The vehicle's six thrusters and its tether's junction pot are filled with oil. Each has a rolling diaphragm, pressed down by a sprung cup. When the oil reserve is spent, something has to catch the cup before it reaches the wires. That's this part: seven per vehicle, 84 a year.

It drops into a 56 mm bore and rests on a ledge only 1 mm wide, around a 54 mm chamber. Heights from the ledge: the diaphragm's bead seat is at 8.5, and your part should support the rubber flush with it. The cup is 44 mm across, covered by 0.8 mm of rubber whose underside starts at 11.7. The diaphragm's working area is about 1,890 mm², and 18 mL must flow out before the cup lands. The spring pushes with 46 N at most. Oil must pass freely, and no edge may cut the rubber.

Eighteen millilitres over 1,890 mm² is 9.5 mm of travel, so the landing face may be at most 2.2 mm above the ledge. A floor 2 mm thick gives 9.7. With 46 N spread over the cup, a 48 mm disc sees about 5 MPa, and even doubled at the holes that's little for acetal, which is also at home in oil.

The part is a dish, 55.8 mm across for an easy drop into its bore. Its rim is 8.5 high, level with the bead seat, and carries the rubber there. The 48 mm inside leaves 1.2 mm around the cup and its rubber, and the rim's inner edge has a 1 mm chamfer.

Six 3 mm holes on a 30 mm circle pass the oil; they are small, so that the rubber can bridge them. The rubber lies on their mouths in the landing face and on the rim's outer top edge, and either could cut it if left sharp. So each has a 0.3 mm chamfer, which widens the mouths to 3.6 mm. The part is turned in two chuckings, drilled in a jig and then countersunk.

CAD program (build123d, mm):

```python
"""Diaphragm stop. A pierced dish that keeps the diaphragm off the wires.

Drawn where it sits in a thruster: the ledge is at z = 217.5, and z points toward the cup.
"""

import math
from build123d import *

DIAPHRAGM_Z = 226
STOP_EDGE = 0.3  # chamfers the edges that the rubber lies on
STOP_D, STOP_Z, STOP_FLOOR, STOP_BORE, STOP_HOLE, STOP_PCD = 56, 217.5, 2, 48, 3, 30  # the cup lands on it when its reserve of 18 mL is spent


def circle(diameter, count, start=0):
    angles = [math.radians(start + 360 * k / count) for k in range(count)]
    return [(diameter / 2 * math.cos(a), diameter / 2 * math.sin(a)) for a in angles]


UP = (0, 0, 1)
STARBOARD = (1, 0, 0)
UNDER_TOP = (Align.CENTER, Align.CENTER, Align.MAX)


def half_section(corners):
    """A face to revolve about z, through corners (r, z); a third number chamfers the corner, or rounds it if negative."""
    with BuildSketch() as face:
        with BuildLine():
            Polyline(*[c[:2] for c in corners], close=True)
        make_face()
        for r, z, size in [c for c in corners if len(c) == 3]:
            (chamfer if size > 0 else fillet)(face.vertices().sort_by_distance((r, z, 0))[0], abs(size))
    return Plane.XZ * face.sketch


def seat(point, way, across=None):
    """A place whose z axis points out of the work."""
    return Plane(point, x_dir=across, z_dir=way).location


def seats(points, z, way=UP):
    return [seat((x, y, z), way, STARBOARD) for x, y in points]


def drill(places, diameter, depth):
    with Locations(*places):
        Cylinder(diameter / 2, depth, align=UNDER_TOP, mode=Mode.SUBTRACT)


rim, floor = STOP_D / 2 - 0.1, STOP_Z + STOP_FLOOR
with BuildPart() as stop:
    revolve(half_section([(0, STOP_Z), (rim, STOP_Z, 0.3), (rim, DIAPHRAGM_Z, STOP_EDGE), (STOP_BORE / 2, DIAPHRAGM_Z, 1), (STOP_BORE / 2, floor), (0, floor)]), Axis.Z)
    holes = seats(circle(STOP_PCD, 6), floor)
    drill(holes, STOP_HOLE, STOP_FLOOR)
    with Locations(*holes):
        Cone(STOP_HOLE / 2, STOP_HOLE / 2 + STOP_EDGE, STOP_EDGE, align=UNDER_TOP, mode=Mode.SUBTRACT)

result = stop.part
```
